Datum: centre of a small waterproof servo's base, x toward the output, z up.
- Body between two covers, z 3.2 to 24, 40 × 20 mm at the top, passing a 41 × 20.5 mm opening.
- Motor from below: 17 × 16 mm, axis x −9.2, face z 18.6, 5 mm pilot, M1.6 holes at y ±5.2, locating hole 1.6 mm at x −12.7, y 5.5. Its 3.54 mm pinion ends at z 22.3.
- Potentiometer from below: 11 mm square, 5.5 deep, axis x 10, face z 18.6, 4 mm pilot 2 mm high, 3 mm shaft; it must not turn.
- Bearing, 6 mm bore, x 10, z 24.3 to 26.8, loaded with 140 N. Output gear round it: 16.3 mm, from z 24.3.
- Gear pins, 1.5 mm: x −1 and x −10. Gear on the first: 13.9 mm, from z 20.2, hollow to z 21.4. On the second: 15.2 mm, from z 22.4, hollow 6.9 mm wide to z 26.25.
- Four 1.8 mm screws pass at x ±17.2, y ±7.2.
- Three-core lead, 1.3 mm thick, leaves the +x end at z 5, in a rubber grommet that takes a notch 6 mm wide, z 3.2 to 6.4.
- Seal both seams against mud, the lower one by a ring in the bottom cover's own groove; 200,000 a year.

Every gear centre depends on this piece, so deck, pin seats and bearing boss are one moulding in glass-filled nylon, cored from both sides of a 1.4 mm deck.

The end pin's axis lies 0.8 mm from the motor's, right over the pinion. A bridge 0.2 mm above the pinion therefore carries a tower for that pin, and both fit inside the gear's hollow. The pin goes 2.8 mm into the tower, which grips it over 2.5 mm, below the lead-in.

The bearing sits on a hollow boss that lets the sensor's shaft through. At its foot, 140 N × 5.55 mm gives about 20 MPa, before counting its three ribs.

Below, a peg sets the motor to its screw holes. The potentiometer's pocket has eight ribs, each 0.03 mm tight, and a boss for a screw whose head holds it up. The pocket's far wall runs on down as a jaw on the lead.

The top rim has a groove 0.65 mm deep for a 0.9 mm ring. The outer wall leans 0.5° to leave the mould, which widens the foot to 40.4 × 20.4 mm, just inside the opening.

CAD program (CadQuery, mm):

```python
"""Middle case."""

import math
import cadquery as cq

CASE_L, CASE_W, CASE_R = 40, 20, 1  # at the upper seam
DRAFT = 0.6
WALL_DRAFT = 0.5
Z_LOW_SEAM = 3.2
Z_SEAM = 24
FLARE = (Z_SEAM - Z_LOW_SEAM) * math.tan(math.radians(WALL_DRAFT))  # the lower seam is this much wider a side
COVER_WALL = 1.5
CASE_WALL = 1.5
RIM_END = 2.1
RIM_SIDE = 2.4
RIB_T = 1.2
Z_MOTOR = 18.6
Z_DECK = 20
LIP_H, LIP_GAP, LIP_BREAK, LEAD_IN = 0.9, 0.05, 8, 0.3
PARTITION_H, PARTITION_SLOT, POCKET_LEAD_IN, INNER_R = 14, 6, 0.6, 0.4
SCREW_X = 17.2
SCREW_Y = 7.2
CLEAR_D = 1.9
POST_R, DECK_POST_R, COVER_POST_R = 1.95, 2.2, 1.8
RING_SQUEEZE = 0.28
SEAM_CORD, SEAM_LAND, SEAM_GROOVE_W, SEAM_R = 0.9, 0.4, 1.15, 1.5
SEAM_INSET, SEAM_GROOVE_H = SEAM_LAND + SEAM_GROOVE_W / 2, SEAM_CORD * (1 - RING_SQUEEZE)
NOTCH_W = 6
NOTCH_H = 3.2
JAW_X = 16.25
JAW_GAP = 1
WHEEL_2_TIP_D = 15.2
MOTOR_SPAN, END_SPAN, OUTPUT_SPAN = 8.2, 9, 11  # from the centre pin
FACE_1 = 2
FACE_2 = 1.7
GEAR_GAP = 0.2
END_PLAY = 0.05
GATE_1_R = 5.9
GATE_RELIEF_W, GATE_RELIEF_H = 1.3, 0.35  # the case is relieved where the mark of a gate runs past it
Z_WHEEL_1 = Z_DECK + GEAR_GAP
Z_WHEEL_2 = Z_WHEEL_1 + FACE_1 + GEAR_GAP
Z_WHEEL_4 = Z_WHEEL_2 + FACE_2 + GEAR_GAP
DISH_1 = 1.2
BELL_H = 3.85
Z_PINION_TOP = Z_WHEEL_2 - GEAR_GAP / 2
OUTPUT_X = 10
CENTRE_X = OUTPUT_X - OUTPUT_SPAN
END_X, MOTOR_X = CENTRE_X - END_SPAN, CENTRE_X - MOTOR_SPAN
PIN_D = 1.5
END_PIN_L = 11.8
Z_END_PIN = 35.2
PIN_BOSS_R = 2.2
TOWER_R = 1.85
HOOD_R = 3.3
BRIDGE_T = 1.2
HOOD_END_X, Z_BRIDGE = END_X + 0.6, Z_PINION_TOP + GEAR_GAP
PRESS = 0.03
PIN_PRESS = 0.015
SLIP = 0.1
SHAFT_D = 6
BEARING_BORE = SHAFT_D
BEARING_W = 2.5
RING_T = 0.4
Z_LOWER = Z_WHEEL_4
PEDESTAL_R, PEDESTAL_RIB_H = 3.8, 2.9
MOTOR_D = 17
MOTOR_BOSS_D = 5
MOTOR_PILOT_PLAY = 0.04
MOTOR_SCREW_Y = 5.2
MOTOR_SCREW_D = 1.6
PEG_AT, PEG_D, PEG_H = (-3.5, 5.5), 1.5, 1.3  # from the motor's axis: a peg in its third hole sets it to the screws, and sets its polarity
POT_W, POT_H, POT_PILOT_D, POT_PILOT_H = 11, 5.5, 4, 2
POT_SHAFT_D = 3
POT_GAP, POT_RIB_R, POT_RIB_H, POT_RIB_PITCH, POT_RIB_CRUSH = 0.15, 0.5, 3, 7, 0.03  # eight ribs of its pocket keep it from turning
POT_SCREW_X = 2.25
POT_SCREW_D = 2
POT_SCREW_L = 5
POT_SCREW_PILOT_D = 1.7
POT_BOSS_W = 4.6
POT_PROUD = 0.05
Z_LEAD = 5
SCREWS = [(sx * SCREW_X, sy * SCREW_Y) for sx in (1, -1) for sy in (1, -1)]
MOTOR_SCREWS = [(MOTOR_X, side * MOTOR_SCREW_Y) for side in (1, -1)]
WALL_X = CASE_L / 2 + FLARE  # outside of the end wall at the grommet


def level(z, x=0):
    return cq.Workplane("XY", origin=(x, 0, z))


def rounded(length, width, radius):
    return cq.Sketch().rect(length, width).vertices().fillet(radius)


def outline(z, inset, height, taper):
    """The case's plan at height z, drawn in by inset, and extruded."""
    plan = rounded(CASE_L - 2 * inset, CASE_W - 2 * inset, max(CASE_R - inset, 0.85))
    return level(z).placeSketch(plan).extrude(height, taper=taper)


def corners(z, radius, height, taper):
    """The four corners of the case, from a round about each screw outward."""
    size = 10
    plan = (
        cq.Sketch()
        .rarray(2 * (SCREW_X - radius) + size, 2 * (SCREW_Y - radius) + size, 2, 2)
        .rect(size, size)
        .reset()
        .vertices()
        .fillet(radius)
    )
    return level(z).placeSketch(plan).extrude(height, taper=taper)


def seam_track(z, grow, height):
    """The centre line of a seam ring, filled, and grown by so much."""
    plan = rounded(CASE_L + 2 * (grow - SEAM_INSET), CASE_W + 2 * (grow - SEAM_INSET), SEAM_R + grow)
    return level(z).placeSketch(plan).extrude(height)


def lips(z, post_r, wall, inner, *open_xs):
    """Strips with a lead-in that fit between the screw posts and inside the wall of the next part of the case, left open at open_xs."""
    strips = (
        level(z)
        .rect(2 * (SCREW_X - post_r - LIP_GAP), CASE_W - 2 * (wall + LIP_GAP))
        .extrude(LIP_H, taper=1)
        .faces(">Z")
        .edges()
        .chamfer(LEAD_IN)
    )
    strips = strips.cut(level(z).rect(CASE_L, CASE_W - 2 * inner).extrude(LIP_H))
    return strips.cut(level(z).pushPoints([(x, 0) for x in open_xs]).rect(LIP_BREAK, CASE_W).extrude(LIP_H))


def discs(z, places, d, height, taper=0):
    return level(z).pushPoints(places).circle(d / 2).extrude(height, taper=taper)


def turned(points, x=0):
    """A polygon of (radius, z) points, turned about the upright axis at x."""
    return cq.Workplane("XZ", origin=(x, 0, 0)).polyline(points).close().revolve(360, (0, 0, 0), (0, 1, 0))


def socket(x, mouth, bottom, d, lead_in=LEAD_IN / 2):
    """A blind hole, from the height of its mouth, which is wider by lead_in a side, to that of its bottom."""
    lead = math.copysign(max(LEAD_IN, lead_in), bottom - mouth)
    return turned([(0, mouth), (d / 2 + lead_in, mouth), (d / 2, mouth + lead), (d / 2, bottom), (0, bottom)], x)


def jaw(z_root, z_tip, width):
    """A wall across the lead, with a blunt edge."""
    wall = level(z_root, JAW_X).rect(RIB_T, width).extrude(z_tip - z_root, taper=DRAFT)
    return wall.faces("<Z").edges("|Y").fillet(LEAD_IN)


def notch(x, depth):
    """The lead's notch in the end wall, seen along x."""
    foot, head = NOTCH_W / 2, NOTCH_W / 2 - 0.2
    return (
        cq.Workplane("YZ", origin=(x, 0, 0))
        .polyline([(-foot, Z_LOW_SEAM), (foot, Z_LOW_SEAM), (head, Z_LOW_SEAM + NOTCH_H), (-head, Z_LOW_SEAM + NOTCH_H)])
        .close()
        .extrude(-depth)
        .edges("|X and >Z")
        .fillet(0.8)
    )


def motor_room():
    """The hollow of the middle case, between its screw posts."""
    room = outline(Z_LOW_SEAM, CASE_WALL - FLARE, Z_MOTOR - Z_LOW_SEAM, DRAFT)
    room = room.faces(">Z").edges().fillet(INNER_R)
    return room.cut(corners(Z_LOW_SEAM, POST_R, Z_MOTOR - Z_LOW_SEAM, -DRAFT))


z_tower = Z_WHEEL_2 + BELL_H - END_PLAY
case = outline(Z_LOW_SEAM, -FLARE, Z_SEAM - Z_LOW_SEAM, WALL_DRAFT)

# groove of the upper seam ring, sunken gear deck, and locating lips, left open at the large wheels
groove = seam_track(Z_SEAM, SEAM_GROOVE_W / 2, -SEAM_GROOVE_H).cut(seam_track(Z_SEAM, -SEAM_GROOVE_W / 2, -SEAM_GROOVE_H))
deck = (
    level(Z_SEAM)
    .rect(CASE_L - 2 * RIM_END, CASE_W - 2 * RIM_SIDE)
    .extrude(Z_DECK - Z_SEAM, taper=DRAFT)
    .cut(corners(Z_SEAM, DECK_POST_R, Z_DECK - Z_SEAM, -DRAFT))
)
case = (
    case.cut(groove)
    .cut(deck)
    .cut(discs(Z_DECK, [(END_X, 0)], WHEEL_2_TIP_D + 2 * GEAR_GAP, Z_SEAM - Z_DECK, -DRAFT))
    .union(lips(Z_SEAM, COVER_POST_R, COVER_WALL, RIM_SIDE, END_X, OUTPUT_X))
)

# room for motor and board, and the wall of the motor's pocket, with a lead-in and a slot for the potentiometer's screw
case = case.cut(motor_room())
z_pocket, z_mouth, can = Z_MOTOR - POT_H + POT_PROUD, Z_MOTOR - PARTITION_H, MOTOR_D / 2 + LIP_GAP
z_lead_in = z_mouth + 2 * POCKET_LEAD_IN
slot_w = PARTITION_SLOT + 2 * (z_pocket - z_mouth) * math.tan(math.radians(DRAFT))  # at the mouth
partition = (
    discs(Z_MOTOR, [(MOTOR_X, 0)], 2 * (can + CASE_WALL), -PARTITION_H, DRAFT)
    .intersect(level(Z_MOTOR, MOTOR_X + MOTOR_D / 2).rect(MOTOR_D, CASE_W - CASE_WALL).extrude(-PARTITION_H, taper=DRAFT))
    .cut(turned([(0, z_mouth), (can + POCKET_LEAD_IN, z_mouth), (can, z_lead_in), (0, z_lead_in)], MOTOR_X))
    .cut(level(z_mouth).rect(CASE_W, slot_w).extrude(z_pocket - z_mouth, taper=DRAFT))
)
case = case.union(partition)

# the potentiometer's square pocket with the boss of its screw; its far wall goes on down as the upper jaw of the strain relief
pocket = POT_W + 2 * POT_GAP
boss_l = OUTPUT_X - MOTOR_X - can
pocket_h = Z_MOTOR - z_pocket
case = (
    case.union(level(Z_MOTOR, OUTPUT_X).rect(pocket + 2 * RIB_T, pocket + 2 * RIB_T).extrude(-pocket_h, taper=DRAFT))
    .union(level(Z_MOTOR, OUTPUT_X - boss_l / 2).rect(boss_l, POT_BOSS_W).extrude(-pocket_h, taper=DRAFT))
    .union(
        level(Z_MOTOR, OUTPUT_X)
        .pushPoints([(side * (pocket + RIB_T) / 2, 0) for side in (1, -1)])
        .rect(RIB_T, CASE_W - CASE_WALL)
        .extrude(-pocket_h, taper=DRAFT)
    )
    .union(jaw(Z_MOTOR, Z_LEAD + JAW_GAP / 2, 2 * (SCREW_Y - POST_R / 2)))
    .cut(discs(Z_MOTOR, [(MOTOR_X, 0)], 2 * can, -PARTITION_H, -DRAFT))
    .cut(level(Z_MOTOR, OUTPUT_X).placeSketch(rounded(pocket, pocket, 0.8)).extrude(-pocket_h, taper=-DRAFT))
)
out = POT_W / 2 - POT_RIB_CRUSH + POT_RIB_R
z_rib = Z_MOTOR - POT_RIB_H
rib = turned([
    (0, z_rib - 2 * POCKET_LEAD_IN),
    (POT_RIB_R / 4, z_rib - 2 * POCKET_LEAD_IN),
    (POT_RIB_R, z_rib),
    (POT_RIB_R, Z_MOTOR),
    (0, Z_MOTOR),
])
for along, across in ((out, POT_RIB_PITCH / 2), (POT_RIB_PITCH / 2, out)):
    for sx in (1, -1):
        for sy in (1, -1):
            case = case.union(rib.translate((OUTPUT_X + sx * along, sy * across, 0)))
case = case.cut(discs(z_pocket, [(POT_SCREW_X, 0)], POT_SCREW_PILOT_D, POT_SCREW_L + 0.6, DRAFT))
case = case.cut(discs(z_pocket, [(POT_SCREW_X, 0)], POT_SCREW_D, LEAD_IN, 30))

# peg for the motor
peg = discs(Z_MOTOR, [(MOTOR_X + PEG_AT[0], PEG_AT[1])], PEG_D, -PEG_H).faces("<Z").edges().chamfer(LEAD_IN)
case = case.union(peg)

# hollow boss for the lower bearing, on a pedestal with three ribs
seat, bore, pilot = (BEARING_BORE + PRESS) / 2, POT_SHAFT_D / 2 + 0.1, (POT_PILOT_D + SLIP) / 2
z_end, z_pilot = Z_LOWER + BEARING_W - 0.1, Z_MOTOR + POT_PILOT_H + 0.1
boss = [(0, Z_DECK), (PEDESTAL_R, Z_DECK), (seat + RING_T, Z_LOWER), (seat, Z_LOWER), (seat, z_end - LEAD_IN), (seat - LEAD_IN / 2, z_end), (0, z_end)]
hole = [(0, Z_MOTOR), (pilot + LEAD_IN, Z_MOTOR), (pilot, Z_MOTOR + LEAD_IN), (pilot, z_pilot), (bore + 0.05, z_pilot), (bore, z_end), (0, z_end)]
case = (
    case.union(level(Z_DECK, OUTPUT_X).box(RIB_T, CASE_W - 2 * RIM_SIDE, PEDESTAL_RIB_H, centered=(True, True, False)))
    .union(level(Z_DECK, OUTPUT_X).box(CASE_L / 2 - RIM_END - OUTPUT_X, RIB_T, PEDESTAL_RIB_H, centered=(False, True, False)))
    .union(turned(boss, OUTPUT_X))
    .cut(turned(hole, OUTPUT_X))
)

# bridge over the motor pinion, open toward the first gear, with the tower of the end pin
bridge_h = Z_BRIDGE + BRIDGE_T - Z_DECK
bridge = discs(Z_DECK, [(END_X, 0)], 2 * HOOD_R, bridge_h, DRAFT).intersect(
    level(Z_DECK, HOOD_END_X - HOOD_R).rect(2 * HOOD_R, 3 * HOOD_R).extrude(bridge_h, taper=DRAFT)
)
case = (
    case.union(bridge)
    .union(discs(Z_BRIDGE, [(END_X, 0)], 2 * TOWER_R, z_tower - Z_BRIDGE, 1))
    .cut(socket(MOTOR_X, Z_MOTOR, Z_DECK, MOTOR_BOSS_D + MOTOR_PILOT_PLAY))
    .cut(discs(Z_DECK, [(MOTOR_X, 0)], MOTOR_BOSS_D + MOTOR_PILOT_PLAY, Z_BRIDGE - Z_DECK, DRAFT))
    .cut(socket(END_X, z_tower, Z_END_PIN - END_PIN_L, PIN_D - PIN_PRESS))
)

# boss of the centre pin, and round it a trough under the first gear's gate
z_pad = Z_WHEEL_1 + DISH_1 - END_PLAY
top = GATE_RELIEF_W / 2
bottom = top - GATE_RELIEF_H / math.tan(math.radians(70))
trough = [
    (GATE_1_R - top, Z_DECK),
    (GATE_1_R + top, Z_DECK),
    (GATE_1_R + bottom, Z_DECK - GATE_RELIEF_H),
    (GATE_1_R - bottom, Z_DECK - GATE_RELIEF_H),
]
case = (
    case.union(discs(Z_DECK, [(CENTRE_X, 0)], 2 * PIN_BOSS_R, z_pad - Z_DECK, 3))
    .cut(socket(CENTRE_X, z_pad, Z_MOTOR, PIN_D - PIN_PRESS))
    .cut(turned(trough, CENTRE_X))
)

# screw holes and the grommet's notch
for z in (Z_LOW_SEAM, Z_SEAM):
    case = case.cut(discs(Z_MOTOR, SCREWS, CLEAR_D, z - Z_MOTOR, -DRAFT))
case = case.cut(discs(Z_MOTOR, MOTOR_SCREWS, MOTOR_SCREW_D + 0.2, Z_DECK - Z_MOTOR))
case = case.cut(notch(WALL_X, 2 * CASE_WALL))

result = case
```
